Compressed air at 6 bar has to get from a still hose into an orbiting grinding head. This ring stands still round the head's carrier and hands the air over. Take the plane of the carrier's four air holes as zero.

The carrier has a 74 mm land from 17 mm ahead to 14 mm behind. Two greased bearings sit on it: 70 x 90 x 10 from 19.5 to 29.5 ahead, and 75 x 95 x 10 from 14.5 to 24.5 behind. Seals are PTFE rings 74 x 76 x 2, each backed by a 76 x 1.8 O-ring. A 106 mm cover, 4 mm thick, with four M3 screws on a 97 mm circle, presses on the front bearing's outer ring from ahead with an 89.9 mm spigot, 6.5 mm long.

The hose nipple is G1/4 with 9 mm of thread. A rod with an M8 stud, 11.5 mm long, takes 20 N of seal drag, a quarter turn from the nipple. The slide's face is 30 mm behind zero. The whole head should stay light. Abrasive dust; 100 a year.

Aluminium suits a ring that carries so little. At about 256 cm³ it weighs 0.7 kg in 6061-T6, against 2 kg in steel. It is turned from tube, drilled, tapped and anodised.

An 80 mm groove, 9 mm wide, collects the air over the carrier's holes. The rim is 112 mm, which leaves 16 mm of wall there and room for 12.5 mm of G1/4 thread under a flat seat.

The seal grooves lie 8.5 mm each side, 79 mm in diameter and 2.2 mm wide. They leave 1.5 mm behind the PTFE for a 1.8 mm O-ring, which squeezes it by 17%.

Air that passes a seal would blow the grease out of the bearing beyond it. A 2.5 mm space between each seal and its bearing therefore has its own 2 mm vent to the rim.

The front bearing is held between a shoulder and the cover. The rear pocket has no shoulder against its bearing, so the two do not fight over length.

The part in FreeCAD (millimetres):

```python
"""Air ring. Z runs from the head's nose toward the slide, so ahead is -Z; the plane of the air holes, the brief's zero, is at AIR_Z."""

import FreeCAD as App
import Part
from FreeCAD import Vector
from math import cos, radians, sin

AIR_Z = 150.5
SEAL_LAND = 74
RING_BEARING_W = 10
FRONT_BEARING_Z = 121
REAR_BEARING_Z = 165
LAND_Z = FRONT_BEARING_Z + RING_BEARING_W
RING_D, RING_Z, RING_END, COVER_D, COVER_SEAT, FRONT_POCKET, REAR_POCKET = 112, 110, 176, 106, 114.5, 90, 95
RING = [(RING_D - 2, RING_Z), (RING_D, RING_Z + 1), (RING_D, RING_END - 2), (RING_D - 4, RING_END)]
# Drills: d, depth, tap, tap_depth, cbore, cbore_depth
RING_BORE, LEAK_ROOM, VENT = SEAL_LAND + 0.3, 2.5, (2, 14)  # what passes a seal is vented before it reaches the bearing
RING_FRONT_BORE = [(COVER_D + 0.6, RING_Z), (COVER_D + 0.6, COVER_SEAT), (FRONT_POCKET, COVER_SEAT), (FRONT_POCKET, LAND_Z),
                   (FRONT_POCKET - 5, LAND_Z), (FRONT_POCKET - 5, LAND_Z + LEAK_ROOM), (RING_BORE, LAND_Z + LEAK_ROOM), (RING_BORE, REAR_BEARING_Z - LEAK_ROOM)]
RING_REAR_BORE = [(REAR_POCKET + 1, RING_END), (REAR_POCKET, RING_END - 0.8), (REAR_POCKET, REAR_BEARING_Z - LEAK_ROOM)]
RING_SEALS = (AIR_Z - 8.5, AIR_Z + 8.5)
GLAND_D = SEAL_LAND + 5
GLAND_W = 2.2
RING_GROOVES = [(80, AIR_Z - 4.5, AIR_Z + 4.5), *[(GLAND_D, z - GLAND_W / 2, z + GLAND_W / 2) for z in RING_SEALS]]
PORT = (11.8, 16.5, 13.16, 14, 23, 1.5)
ROD_TAP, ROD_Z = (6.8, 15, 8, 13, 12, 0.5), 138
COVER_SCREW_R = 48.5
COVER_TAP = (2.5, 9.5, 3, 7.5)


def polar(r, angle):
    return r * cos(radians(angle)), r * sin(radians(angle))


def on_circle(r, count, z, up=1, start=0):
    """Places on a face at z that looks toward +Z (up = 1) or -Z."""
    return [(Vector(*polar(r, start + 360 * k / count), z), Vector(0, 0, up)) for k in range(count)]


def on_rim(d, z, angle):
    return Vector(*polar(d / 2, angle), z), Vector(*polar(1, angle), 0)


PORT_AT, ROD_AT = [on_rim(RING_D, AIR_Z, 0)], [on_rim(RING_D, ROD_Z, 90)]
VENT_AT = [on_rim(RING_D, z, 45) for z in (LAND_Z + LEAK_ROOM / 2, REAR_BEARING_Z - LEAK_ROOM / 2)]
COVER_TAP_AT = on_circle(COVER_SCREW_R, 4, COVER_SEAT, -1, 45)


def turned(corners):
    """Revolves what lies between an outline and the axis."""
    points = [Vector(0, 0, corners[0][1])] + [Vector(d / 2, 0, z) for d, z in corners]
    if corners[-1][0] > 0:
        points.append(Vector(0, 0, corners[-1][1]))
    section = Part.Face(Part.makePolygon(points + points[:1]))
    return section.revolve(Vector(0, 0, 0), Vector(0, 0, 1), 360)


def rod(d, z0, z1):
    return [(d, z0), (d, z1)]


def drilled(places, d, depth, tap=0, tap_depth=0, cbore=0, cbore_depth=0):
    """Cutters for a hole at each place, begun 1 mm above the face."""
    outline, start = [], 1
    for size, end in ((cbore, -cbore_depth), (tap, -tap_depth), (d, -depth)):
        if size:
            outline += rod(size, start, end)
            start = end
    cutter = turned(outline + [(0, -depth - 0.3 * d)])
    return [cutter.transformed(App.Placement(point, App.Rotation(Vector(0, 0, 1), normal)).toMatrix())
            for point, normal in places]


part = turned(RING)
part = part.cut(turned(RING_FRONT_BORE + RING_REAR_BORE[::-1]))
for groove in RING_GROOVES:
    part = part.cut(turned(rod(*groove)))
for hole, places in ((PORT, PORT_AT), (ROD_TAP, ROD_AT), (COVER_TAP, COVER_TAP_AT), (VENT, VENT_AT)):
    for cutter in drilled(places, *hole):
        part = part.cut(cutter)

result = part.removeSplitter()
Part.show(result)
```
